Required: the lower half of a clamp that holds a hub motor's fixed axle under a mobile robot.

The axle is 17 in diameter with two horizontal flats 12 apart, and lies in the clamp over a length of 50. The upper half has a matching groove 5.5 deep and ends 0.5 above the axle's middle. It is 50 wide along the axle, with four 6.6 holes 14 to each side of the middle along the axle and 15 across it; M6 threads lie above them.

The wheel's middle is 60 outboard of the clamp's middle and pushes up with 0.75 kN. The motor twists the axle with up to 25.5 N m. The axle may not turn, nor steer the wheel out of line by more than about 0.1°.

Around the clamp the floor plate is open from 49 inboard to 30 outboard, and from 36 behind the axle to 62 ahead. Nothing, screw heads included, may come within 40 of the floor; the axle is 70 above it. We need 600 a year.

Two things count: flat contact against twisting, and close flanks against toe. Both come from one milled groove, so the cap is a plain block of 6061, 50 x 56 x 16.5.

The groove is 17.04 wide. Its flanks meet the axle 0.5 below the middle, where that is 16.97 across, so over a length of 50 the wheel can steer by 0.08° at most. It is 5.5 deep. With the upper groove that makes 11 for flats 12 apart, so the halves stay 1 mm open and the screws' whole pull goes into the flats.

Under the groove 11 mm of metal remain. If each M6 pulls with 6 kN, 12 kN on each side act about 12 beyond the middle of their own half of the flat, which is 3 from the axle's middle: 144 N m on 50 x 11² / 6 = 1,008 mm³, or 143 MPa. That suits 6061-T6, with about half of its yield in hand.

The block ends 17 under the axle's middle, and with 6 mm screw heads stays 47 above the floor. Four 6.6 holes go straight through.

CAD program (build123d, mm):

```python
"""Axle cap. Its top, where the groove opens, is z = 0 and lies 0.5 under the axle's middle; the axle runs along x."""

from build123d import *

AXLE_D = 17
AXLE_FLATS = 12
ROCKER_W = 50
CARRIER_Y, CLAMP_GAP, CAP_T, GROOVE_W = (-28, 54), 1, 16.5, AXLE_D + 0.04
GROOVE_DEPTH = (AXLE_FLATS - CLAMP_GAP) / 2
CLAMP_SCREWS = [(s * 14, t * 15) for s in (-1, 1) for t in (-1, 1)]
CLEAR = {3: 3.4, 4: 4.5, 5: 5.5, 6: 6.6, 8: 9}
DOWN = (Align.CENTER, Align.CENTER, Align.MAX)


def down_from(z, spots):
    return [Pos(x, y, z) for x, y in spots]


def drill(places, d, depth):
    """Holes that go in along each place's -z."""
    with Locations(*places):
        Cylinder(d / 2, depth, align=DOWN, mode=Mode.SUBTRACT)


with BuildPart() as cap:
    Box(ROCKER_W, -2 * CARRIER_Y[0], CAP_T, align=DOWN)
    Box(ROCKER_W, GROOVE_W, GROOVE_DEPTH, align=DOWN, mode=Mode.SUBTRACT)
    drill(down_from(0, CLAMP_SCREWS), CLEAR[6], CAP_T)

result = cap.part
```
